A fuse slides down into its bay in a switch cover and must be kept there until a finger frees it. The part turns 30 degrees about a cross axis, the datum here. Bearing slots 2.6 mm wide, open to the front, lie 10.7 to 13 mm each side of the middle. Beyond them, ledges 0.9 mm in front of the axis cover everything from 0.9 mm below it upward; the bearings spring down 0.9 mm. The fuse's lug, 20 mm wide, ends 6.25 mm below the axis and 2 mm behind it on the widest fuse, which can still drop 0.2 mm to its stop. Rests stand 4.9 to 6.3 mm below and 3.7 mm behind, from 10.7 mm each side of the middle outward. A 4.5 mm coil spring, 17.7 mm long as fitted, starts 12.2 mm behind the axis, 6.3 mm above it, and gives 2 N. A 3.2 mm post inside it ends 1.8 mm in front of the axis and stops the button at 30 degrees. The cover's front there is 7 mm ahead of the axis. The opening round the button ends 13 mm above the axis, and ribs leave it about 12 mm across. A window's top edge reaches 1.3 mm above the axis. A 4 mm probe must pass 1.7 mm below the axis. 180,000 a year.

A rocker does both jobs: its nose blocks the lug and its button lifts the nose. Glass-filled PA6 is tough enough for small snapped-in bearings, and the shape parts in a straight-pull injection mould through the trunnions and the sloping nose.

The nose reaches 1.7 mm behind the lug's front end. Its underside slopes, so an arriving lug lifts it. A fuse that pushes back up presses the nose onto its rests, because the contact lies behind the axis. At 30 degrees the nose clears the lug by about 1.4 mm. But its tip dips as it turns, and this sets its length. The nose ends 5.2 mm below the axis; level with the lug's front end its tip is 6.06 mm below, and the widest fuse, down on its stop, ends 6.45 mm below. That leaves 0.39 mm, or 0.29 mm when the trunnions sit 0.1 mm low in their slots. A nose 0.4 mm longer would leave 0.04 mm, less than the trunnions' play even before moulding scatter, and might fail to drop in behind such a lug. The nose lands on the upper 0.3 mm of its rests.

The trunnions are 2.4 mm thick. Their 1.6 mm tips are half-round, with only the lower half left, so they pass the ledges when the bearings spring 0.9 mm; full round tips would need 1.7 mm.

The button is 10 mm wide and hollow for the spring. Its lower side is cut flat, 2 mm above the axis, to clear the window. A 4.4 mm hole lets the probe through.

The model, in build123d:

```python
"""Release button. A rocker: its nose stands above the fuse's upper lug until the button is pressed.

Drawn with X across, Y up and Z to the front; the axis it turns about lies at Y 31.5, Z 96.
"""

from build123d import *

DRAFT = 0.5
BLADE_Z = 49
SEAT_Z = BLADE_Z + 35 - 0.2  # the lugs' heads bear here
FRONT = 102
LATCH_Y = 31.5
LATCH_Z = 96
LATCH_X = 10.5
TRUNNION_D = 2.4
TIP_D = 1.6
NOSE_Y, NOSE_Z, NECK_Z, NECK_T = 26.3, 92.3, LATCH_Z - 0.2, 1.8  # the nose's tip dips as it turns, and must still drop in behind the lug
BUTTON_Y, BUTTON_R, BUTTON_SEAT = 37.8, 5, 101.5
CUT = Mode.SUBTRACT


def level(z):
    return Plane.XY.offset(z)


def side(x):
    return Plane.YZ.offset(x)


def span(u0, u1, v0, v1, mode=Mode.ADD):
    with Locations(((u0 + u1) / 2, (v0 + v1) / 2)):
        Rectangle(abs(u1 - u0), abs(v1 - v0), mode=mode)


def block(x0, x1, y0, y1, z0, z1, taper=DRAFT, mode=Mode.ADD):
    """A rib or pocket that has these sizes at z0 and narrows toward z1."""
    with BuildSketch(level(z0)) as root:
        span(x0, x1, y0, y1)
    return extrude(root.sketch, z1 - z0, taper=taper, mode=mode)


def pegs(places, d, z0, z1, taper=DRAFT, mode=Mode.ADD):
    """Round bosses or holes of diameter d at z0 that narrow toward z1."""
    with BuildSketch(level(z0)) as root:
        with Locations(*places):
            Circle(d / 2)
    return extrude(root.sketch, z1 - z0, taper=taper, mode=mode)


under = [(NOSE_Y, NOSE_Z), (LATCH_Y, NECK_Z), (BUTTON_Y - 2.8, NECK_Z)]
with BuildPart() as latch:
    pegs([(0, BUTTON_Y)], 2 * BUTTON_R, NECK_Z, FRONT + 1.7, 1)
    fillet(edges().sort_by(Axis.Z)[-1], 2.5)
    block(-6, 6, LATCH_Y, BUTTON_Y - 4.3, FRONT + 2, NECK_Z, 1, CUT)
    with BuildSketch(side(0)):
        Polygon(*under, *[(y, z + NECK_T) for y, z in reversed(under)])
    extrude(amount=13, both=True)
    for s in (-1, 1):
        block(s * LATCH_X, s * 14, NOSE_Y + 1.5, BUTTON_Y, SEAT_Z, FRONT, 0, CUT)
        block(s * 4.2, s * 14, LATCH_Y + 0.4, BUTTON_Y - 2.8, SEAT_Z, NECK_Z + NECK_T, 0, CUT)
        for d, length in ((TRUNNION_D, 4.8), (TIP_D, 5.8)):
            with BuildSketch(side(s * 8)), Locations((LATCH_Y, LATCH_Z)):
                Circle(d / 2)
            extrude(amount=s * length)
        block(s * 12.8, s * 14, LATCH_Y, BUTTON_Y, SEAT_Z, FRONT, 0, CUT)  # the tip's flat passes the bearing's ledge
    pegs([(0, BUTTON_Y)], 6.7, NECK_Z, BUTTON_SEAT, 1, CUT)
    pegs([(0, LATCH_Y - 1.7)], 4.4, SEAT_Z, FRONT, 0, CUT)  # lets a 4 mm probe reach the upper blade

result = latch.part
```
